- Stands an upright column on a machine's tabletop.
- Datum: the column's axis and the tabletop's upper face.
- Column: 40 × 40 mm aluminium profile with rounded corners of 2.5 mm; its centre hole is tapped M8, 19 mm deep, from the lower end.
- Tabletop: 6.35 mm aluminium with four M6 clearance holes at ±28 mm in both directions. Nuts go under it. The face has no recess, and nothing may stick out below the foot.
- Loads: 60 N hangs up to 306 mm from the axis. A hand may add 100 N sideways, up to 660 mm up and at the same distance. Together that is 84 N m of bending and 31 N m of twist.
- The column must stand square after refitting. Resin may drip on it.
- 60 a year.

One M8 screw can pull the column down, but it can't be relied on to stop 31 N m from twisting it. The foot therefore has a square socket, 40.3 mm wide and 10 mm deep, that holds the profile by its sides, while the socket's milled floor sets it upright.

It is milled from 6061 aluminium, 72 mm square and 25 mm high, and anodised. Under the socket 15 mm remain. The M8 × 30 screw is countersunk from below, so the foot lies flat, and 15 mm of it reach into the column.

Under 84 N m the column levers on its edge, 20 mm from the screw, which then pulls with 4.2 kN. The four M6 bolts stand at the given 28 mm; the far pair is 64 mm from the foot's opposite edge and takes about 660 N each. Between each bolt hole and the socket's corner about 9 mm of wall are left.

CAD program (CadQuery, mm):

```python
"""Column foot."""

import cadquery as cq

CLEAR = {3: 3.4, 4: 4.5, 5: 5.5, 6: 6.6, 8: 9}
SUNK_HEAD = {5: 11.2, 8: 17.9}
WIDTH = 1000
BAR = 40
SIDE_X = (WIDTH - BAR) / 2
COLUMN_AT = (452, -110)
COLUMN_FOOT = (72, 25)
COLUMN_SOCKET = 10
FOOT_SPAN = 2 * (SIDE_X - COLUMN_AT[0])

side, high = COLUMN_FOOT
socket = cq.Sketch().rect(BAR + 0.3, BAR + 0.3).vertices().fillet(2.6)

result = (
    cq.Workplane("XY")
    .box(side, side, high, centered=(True, True, False))
    .edges("|Z")
    .fillet(4)
    .faces(">Z")
    .workplane(origin=(0, 0, high))
    .placeSketch(socket)
    .cutBlind(-COLUMN_SOCKET)
    .faces(">Z")
    .workplane(origin=(0, 0, high))
    .rect(FOOT_SPAN, FOOT_SPAN, forConstruction=True)
    .vertices()
    .hole(CLEAR[6])
    .faces("<Z")
    .workplane(origin=(0, 0, 0))
    .cskHole(CLEAR[8], SUNK_HEAD[8], 90)
)
```
